A gas tube runs from back to front along the upper right corner of a plasma chamber. Its front end hangs free, and we need a part that holds it there.

The chamber is 140 mm square inside, of 4 mm stainless steel 304, with corners of 12 mm radius. The tube is 6 mm across. Its axis lies 10 mm from the roof and 10 mm from the side wall. It is fixed in the rear wall and reaches 218 mm forward from it; hold it 190 mm from that wall. It can get some 50 K hotter than the walls and must be free to grow lengthwise.

The load is the tube's weight, 0.3 N, and knocks when the chamber is wiped. A live RF electrode lies below, its top 26 mm under the roof and its edge 15 mm from the side wall. Keep 10 mm away from it. The part sees vacuum and oxygen plasma. We need 200 a year.

The tube needs guiding sideways but not gripping, so a small plate with a hole is enough. I cut it by laser from 2 mm stainless steel 304, which welds to the chamber's own steel and stands oxygen plasma. No screw is needed, so no thread traps gas.

The plate is 16 mm square. One corner has the chamber's 12 mm radius, so it fits against roof, corner and side wall and is welded there.

The hole is 6.5 mm, which leaves 0.25 mm round the tube. At 50 K above the walls the tube grows by 190 x 0.000016 x 50 = 0.15 mm and slides through.

The opposite corner is rounded to 6 mm about the hole's centre. That leaves a rim of 2.75 mm round the hole and about 10.8 mm to the electrode's edge.

CAD program (FreeCAD, mm):

```python
"""Tube stay. Welded into the upper corner of the chamber; the gas tube, along z, is free to grow in it."""

import math

import FreeCAD as App
import Part
from FreeCAD import Vector

BORE = 140
BORE_R = 12
GAS_AT = (-60, 60)
STAY_T = 2
STAY_R = 6
STAY_HOLE = 6.5

wall = BORE / 2 - GAS_AT[1]
c = wall - BORE_R
bore_mid = c + BORE_R * math.sqrt(0.5)
stay_mid = -STAY_R * math.sqrt(0.5)

p1 = Vector(0, -STAY_R, 0)
p2 = Vector(wall, -STAY_R, 0)
p3 = Vector(wall, c, 0)
p4 = Vector(c, wall, 0)
p5 = Vector(-STAY_R, wall, 0)
p6 = Vector(-STAY_R, 0, 0)

outline = Part.Wire([
    Part.LineSegment(p1, p2).toShape(),
    Part.LineSegment(p2, p3).toShape(),
    Part.Arc(p3, Vector(bore_mid, bore_mid, 0), p4).toShape(),
    Part.LineSegment(p4, p5).toShape(),
    Part.LineSegment(p5, p6).toShape(),
    Part.Arc(p6, Vector(stay_mid, stay_mid, 0), p1).toShape(),
])
stay = Part.Face(outline).extrude(Vector(0, 0, STAY_T))
stay = stay.cut(Part.makeCylinder(STAY_HOLE / 2, STAY_T))

result = stay
Part.show(result)
```
